At the end of a welding robot's wrist, a reducer sits in a cast aluminium body and turns the tool flange. A part is needed to hold the reducer in and seal the turning flange against spatter.

Heights are from the front face of the reducer's fixed case, toward the tool. The reducer's turning output, 50 mm across, stands 2 mm ahead of that face.

- Body: 70 mm bore, ending at 5 mm; 82 mm across outside.
- Six M3 screws on a 62 mm circle run through part and reducer into the body. They must clamp the reducer firmly: it passes 38 N m at peak.
- Tool flange: 45 mm across from 2 to 7 mm, then 50 mm up to 23 mm.
- A 45 x 52 x 4 lip seal runs on the 45 mm land and must be shielded from spatter.
- A 3 mm reamed hole in the side, 8.4 mm up and in line with one of the screws, takes the zeroing gauge.
- 1,500 a year.

Clamping comes first: the screws must press on the reducer, not on the casting. I give the ring a 69.9 mm spigot that enters the bore and lands on the reducer, while its 84 mm rim stops 0.3 mm short of the body.

It is C45 steel, turned from hollow bar, because the small M3 heads bear directly on it and hot spatter lands on it. It is drilled, deburred and blackened. The total height of 12 mm makes it stiff between the six 3.4 mm holes.

The seal enters a 52 mm seat from behind, up to a shoulder at 6.5 mm, so it cannot work outward. Ahead of it the bore closes to 50.6 mm round the 50 mm flange. Spatter meets a gap of 0.3 mm and then a turn before it could reach the lip. The gauge hole is 4 mm deep in the rim.

The part in build123d (millimetres):

```python
"""Wrist ring. Heights here are from the wrist's bend axis; the front face of the reducer's case lies at 77."""

import math
from typing import NamedTuple
from build123d import *

FRONT = Vector(1, 0, 0)
LEFT = Vector(0, 1, 0)
UP = Vector(0, 0, 1)
ORIGIN = Vector(0, 0, 0)
CUT = Mode.SUBTRACT
PITCH = {3: 0.5, 4: 0.7, 5: 0.8, 6: 1, 8: 1.25, 10: 1.5, 12: 1.75, 16: 2}
CLEARANCE = {3: 3.4, 4: 4.5, 5: 5.5, 6: 6.6, 8: 9, 10: 11, 16: 18}
STOCK = 3
LEAD_IN = 0.5
RAMP, RAMP_ANGLE = 2.5, 20  # the lead-in of a bore that an O-ring enters
WRIST_ZERO_D = 3


class Holes(NamedTuple):
    """Like holes, from points on a face that looks toward out. spot: diameter and height of a counterbore above them."""
    points: list
    out: Vector
    d: float
    depth: float
    kind: str = "drilled"  # or "tapped" (blind), "tapped through", "reamed", "passage" (it ends in the drill's point)
    spot: tuple = ()
    fine: float = 0  # the pitch of a fine thread

    @property
    def pitch(self):
        return self.fine or PITCH[self.d]


class Seat(NamedTuple):
    """A stepped bore from a point on a face: (diameter, depth) for each step. stock: the metal cleared above that face."""
    at: tuple
    out: Vector
    steps: list
    stock: float = STOCK + 1
    sealed: float = 0  # the diameter of the step that an O-ring enters


class Flat(NamedTuple):
    """A milled face or pocket floor: an outline on a plane, cleared to the height stock toward out."""
    on: Plane
    out: Vector
    circles: list
    stock: float = STOCK + 1


def facing(at, out, x_dir=None):
    """The plane through a point that looks toward out."""
    return Plane(at, x_dir=x_dir or (LEFT if abs(out.X) > 1e-6 else FRONT), z_dir=out)


def spread(plane, points):
    return [plane.from_local_coords(p[:2]) for p in points]


def polar(radius, degrees):
    return radius * math.cos(math.radians(degrees)), radius * math.sin(math.radians(degrees))


def bolt_circle(at, out, pitch_d, count, start=None):
    """Evenly spaced points, the first half a step from the plane's x axis unless start is given."""
    start = 180 / count if start is None else start
    return spread(facing(at, out), [polar(pitch_d / 2, start + k * 360 / count) for k in range(count)])


WAVE_D = 70
WAVE_LENGTH = 22
WAVE_FACE = 24
WAVE_CASE_BOLTS = (62, 6)
FLANGE_SEAL = (45, 52, 4)
NOSE_X = 82
WRIST_RING_R = 42
RING_X = 89
TWIST_SEAT_X = 55


def wrapped(circles):
    """The way of a band laid anticlockwise round circles (u, v, r): start, middle and end of the arc on each. A negative r is a hollow."""
    normals = [math.atan2(b[1] - a[1], b[0] - a[0]) - math.acos((a[2] - b[2]) / math.dist(a[:2], b[:2]))
               for a, b in zip(circles, circles[1:] + circles[:1])]
    arcs = []
    for k, (u, v, r) in enumerate(circles):
        sweep = (normals[k] - normals[k - 1]) % math.tau - (math.tau if r < 0 else 0)
        arcs.append([(u + r * math.cos(normals[k - 1] + f * sweep), v + r * math.sin(normals[k - 1] + f * sweep)) for f in (0, 0.5, 1)])
    return arcs


def outline(circles, on=Plane.XY):
    """A sketch of arcs joined by their tangents."""
    arcs = wrapped(circles)
    with BuildSketch(on) as sketch:
        with BuildLine():
            for arc, following in zip(arcs, arcs[1:] + arcs[:1]):
                ThreePointArc(*arc)
                Line(arc[2], following[0])
        make_face()
    return sketch.sketch


def polygon(points, on=Plane.XY):
    """A sketch through points (u, v), rounded where one has a radius as well."""
    with BuildSketch(on) as sketch:
        with BuildLine():
            Polyline(*(p[:2] for p in points), close=True)
        make_face()
        for u, v, r in (p for p in points if len(p) == 3):
            fillet(sketch.vertices().sort_by_distance((u, v, 0))[0], r)
    return sketch.sketch


def turn(profile, on=Plane.XY, mode=Mode.ADD):
    """Revolves a half section (radius, height) about the plane's normal."""
    revolve(polygon(profile, Plane(on.origin, x_dir=on.x_dir, z_dir=-on.y_dir)), Axis(on.origin, on.z_dir), mode=mode)


def pad(circles, on, out, height, taper=0, mode=Mode.ADD):
    """Extrudes an outline toward out; it narrows by the draft angle taper."""
    face = outline(circles, on).face()
    extrude(face if face.normal_at().dot(out) > 0 else -face, height, taper=taper, mode=mode)


def cut_profile(cut):
    """The half section of what a seat or a hole takes away."""
    if isinstance(cut, Seat):
        points, top = [(0, cut.stock)], cut.stock
        for d, depth in cut.steps:
            wide, deep = (RAMP * math.tan(math.radians(RAMP_ANGLE)), RAMP) if d == cut.sealed else (LEAD_IN, LEAD_IN)
            points += [(d / 2 + wide, top), (d / 2, top - deep)] if depth and depth + top > 2 * LEAD_IN else [(d / 2, top)]
            points.append((d / 2, top := -depth))
        return points + [(0, top)]
    points = [(0, cut.spot[1]), (cut.spot[0] / 2, cut.spot[1]), (cut.spot[0] / 2, 0)] if cut.spot else [(0, 0)]
    points += [(cut.d / 2, 0), (cut.d / 2, -cut.depth)]
    if cut.kind != "tapped":
        return points + [(0, -cut.depth - 0.3 * cut.d * (cut.kind == "passage"))]
    core, bottom = (cut.d - cut.pitch) / 2, -cut.depth - 3 * cut.pitch
    return points + [(core, -cut.depth), (core, bottom), (0, bottom - 0.36 * core)]


def cutter(cut):
    with BuildPart() as tool:
        turn(cut_profile(cut), Plane.XY.rotated((0, 0, 10)))
    return tool.part


def machine(*cuts):
    """Cuts faces, seats and holes from the piece in hand."""
    for cut in cuts:
        if isinstance(cut, Flat):
            pad(cut.circles, cut.on, cut.out, cut.stock, mode=CUT)
        else:
            tool = cutter(cut)
            add([facing(at, cut.out).location * tool for at in ([cut.at] if isinstance(cut, Seat) else cut.points)], mode=CUT, clean=False)


def through(points, d, top, depth=None, kind="drilled", spot=()):
    """Holes down from the level top, at points (x, y)."""
    return Holes([Vector(*tuple(p)[:2], top) for p in points], UP, d, depth or top, kind, spot)


def circle_of(pitch_d, count):
    return bolt_circle(ORIGIN, UP, pitch_d, count)


TWIST_CASE_X, TWIST_FACE_X = TWIST_SEAT_X + WAVE_LENGTH, TWIST_SEAT_X + WAVE_FACE
FLANGE_SEAL_X = TWIST_FACE_X + 0.5 + FLANGE_SEAL[2]  # behind a narrow gap that keeps spatter off it
WRIST_RING = [(FLANGE_SEAL[1] / 2 + LEAD_IN, TWIST_CASE_X), (WAVE_D / 2 - LEAD_IN, TWIST_CASE_X), (WAVE_D / 2 - 0.05, TWIST_CASE_X + LEAD_IN),
              (WAVE_D / 2 - 0.05, NOSE_X + 0.3), (WRIST_RING_R, NOSE_X + 0.3), (WRIST_RING_R, RING_X - 1), (WRIST_RING_R - 1, RING_X), (25.8, RING_X), (25.3, RING_X - LEAD_IN),
              (25.3, FLANGE_SEAL_X), (FLANGE_SEAL[1] / 2, FLANGE_SEAL_X), (FLANGE_SEAL[1] / 2, TWIST_CASE_X + 1)]
WRIST_RING_CUTS = [through(circle_of(*WAVE_CASE_BOLTS), CLEARANCE[3], RING_X, RING_X - TWIST_CASE_X),
                   Holes([Vector(0, WRIST_RING_R, RING_X - 3.6)], LEFT, WRIST_ZERO_D, 4, "reamed")]

with BuildPart() as retainer:
    turn(WRIST_RING)
    machine(*WRIST_RING_CUTS)

result = retainer.part
```
